In a robot's joint, eight wires must pass from a slip ring at the back to the output at the front, through a motor shaft that spins at up to 816 rpm. This part protects them and turns the slip ring with the output. Datum: the front end of its seat; distances run backward.

- Seat: 3.52 mm bore, 8.5 mm long, in a ring that turns with the output. It is the part's only support.
- Motor shaft: 5 mm bore, from 9.1 to 45 mm; no contact allowed.
- Slip ring: its face lies at 48.8 mm. Two dogs, 1.3 mm wide and 4 mm across, stand 2.8 mm forward from it. They need play all round, so that the slip ring can be drawn out backward.
- Wires: eight of 0.8 mm, a bundle of 2.7 mm.
- The load is the slip ring's friction only.
- 100 a year.

Between a 2.7 mm bundle and a 5 mm spinning bore there is room only for a thin, stiff wall. Drawn stainless 304 tube, 3.5 mm outside with 0.2 mm of wall, leaves a 3.1 mm bore for the wires and 0.75 mm all round to the shaft. It is cut to length and needs no other forming.

The length is 48.5 mm. The front end is flush with its seat, where it is glued over the full 8.5 mm; the other 40 mm stand free. The rear end stops 0.3 mm before the slip ring's face.

A slot 1.59 mm wide and 3 mm deep across that end takes the two dogs with nearly 0.3 mm of play. They turn with the tube, yet slide out backward when the slip ring is changed.

The part in CadQuery (millimetres):

```python
"""Large wire tube. z = 0 is its rear end, 48.5 mm behind the front end of the seat, and z points forward. Turns the slip ring by the slot in its rear end, and takes its eight leads through the rotor shaft to the output; their crimps are pushed into the plug afterwards."""

import cadquery as cq

spline_z = 0.6
cup = 21.4
flange_t = 5.5
stack_z = -21
coil = 4
REAR_BEARING = (15, 21, 4)
BOARD_T = 1.6
MAGNET = (9, 16, 3)
MAGNET_GAP = 0.4
SLIP_L = 13
TUBE_SLOT = (1.587, 3)
TUBE_D = 3.5
TUBE_WALL = 0.2

boss_z = spline_z + cup
face_z = boss_z + flange_t
floor_z = stack_z - coil - 0.8
magnet_z = floor_z - REAR_BEARING[2] - 1.2 - MAGNET[2]
back_z = magnet_z - MAGNET_GAP
tube_z = back_z - BOARD_T + SLIP_L + 0.5

tube = (
    cq.Workplane("XY")
    .circle(TUBE_D / 2)
    .circle(TUBE_D / 2 - TUBE_WALL)
    .extrude(face_z - 1.5 - tube_z)
    .cut(cq.Workplane("XY").box(2 * TUBE_D, *TUBE_SLOT, centered=(True, True, False)))
)

result = tube
```
